At the wet end of a small sealed motor, a 28 mm ball bearing sits in an aluminium cap. When the cap warms it loses its grip, and the bearing's outer ring must still not creep. The same piece carries the shaft's seal.

Measure down from the bearing's lower face. The bearing stands 0.15 mm out of the cap; press on its outer ring alone, as the inner one, 17.1 mm across, must stay free. The cap ends in a boss 43.36 mm across and 1.35 high, with three M3 threads at 18.5 mm radius, 120 degrees apart. An O-ring of 1 mm cord, 29 mm bore, lies in the cap's end face.

The seal is 21 mm across and 3 high, and runs on a 15 mm shaft at 8,000 rpm. A 45 mm shaft head turns 4.3 mm below the bearing, so nothing may stick out. Keep within 48 mm across for the cooling air. We build 400 a year.

I turn this ring from 6061-T6 bar, so that the seal's seat and the pilot are concentric, then drill it in a jig and anodise it.

It is 3.8 mm thick under the bearing, which leaves 0.5 mm to the turning head. Three countersunk M3 screws lie flush. Because the bearing stands 0.15 mm proud, they pull the flat face onto the outer ring before it meets the cap. Inside 24 mm the face is relieved by 0.3 mm and stays off the inner ring. The O-ring closes the small gap that remains.

A rim with a 43.4 mm bore, 1.3 high, fits over the cap's boss and centres the seal on the shaft. The 21 mm seat ends in a lip 0.5 mm thick, bored 15.6 mm. That leaves 0.3 mm round the shaft and keeps direct spray off the seal. The outside is 46 mm.

The part in build123d (millimetres):

```python
"""Bearing retainer. z = 0 is its underside, next to the shaft's head; z runs up, and the bearing's lower face is at z = 3.8."""

import math
from build123d import *

EDGE = 0.4  # broken edges and lead-ins
CLEAR = {2: 2.2, 2.5: 2.9, 3: 3.4, 4: 4.5, 8: 9}  # clearance holes
SINK = {3: 6.72, 4: 8.96}  # ISO 10642 heads
LOWER_BOSS_D = 46
LOWER_CAP_BORE = 24
RETAINER_T, RETAINER_SCREW_R, RETAINER_RELIEF, RETAINER_LIP, RETAINER_BORE = 3.8, 18.5, 0.3, 0.5, 15.6
RETAINER_PILOT_D = 43.4
RETAINER_RIM_H = 1.3
SEAL_D = 21
FOOT_ANGLES = range(0, 360, 120)


def polar(radius, angle):
    return radius * math.cos(math.radians(angle)), radius * math.sin(math.radians(angle))


def circle_of(radius, angles, *z):
    return [(*polar(radius, angle), *z) for angle in angles]


def half_section(points):
    """The face to revolve about Z. A point is radius and height, and a third number rounds that corner."""
    with BuildSketch(Plane.XZ) as section:
        with BuildLine():
            Polyline([p[:2] for p in points], close=True)
        make_face()
        for r, z, size in (p for p in points if len(p) == 3):
            fillet(section.vertices().sort_by_distance((r, z, 0))[0], size)
    return section.sketch


def retainer_inside():
    """The lip runs close round the shaft and keeps the spray off the seal; the rim centres the retainer on the lower cap."""
    bore, seat, relief, pilot = (d / 2 for d in (RETAINER_BORE, SEAL_D, LOWER_CAP_BORE, RETAINER_PILOT_D))
    step, top = RETAINER_T - RETAINER_RELIEF, RETAINER_T + RETAINER_RIM_H
    return [(bore, 0), (bore, RETAINER_LIP), (seat, RETAINER_LIP), (seat, step - EDGE), (seat + EDGE, step), (relief, step), (relief, RETAINER_T),
            (pilot, RETAINER_T), (pilot, top - 0.3), (pilot + 0.3, top)]


with BuildPart() as retainer:
    revolve(half_section([(LOWER_BOSS_D / 2, 0), (LOWER_BOSS_D / 2, RETAINER_T + RETAINER_RIM_H), *retainer_inside()[::-1]]), Axis.Z)
    with Locations([Location(at, (180, 0, 0)) for at in circle_of(RETAINER_SCREW_R, FOOT_ANGLES, 0)]):
        CounterSinkHole(CLEAR[3] / 2, SINK[3] / 2, RETAINER_T, 90)

result = retainer.part
```
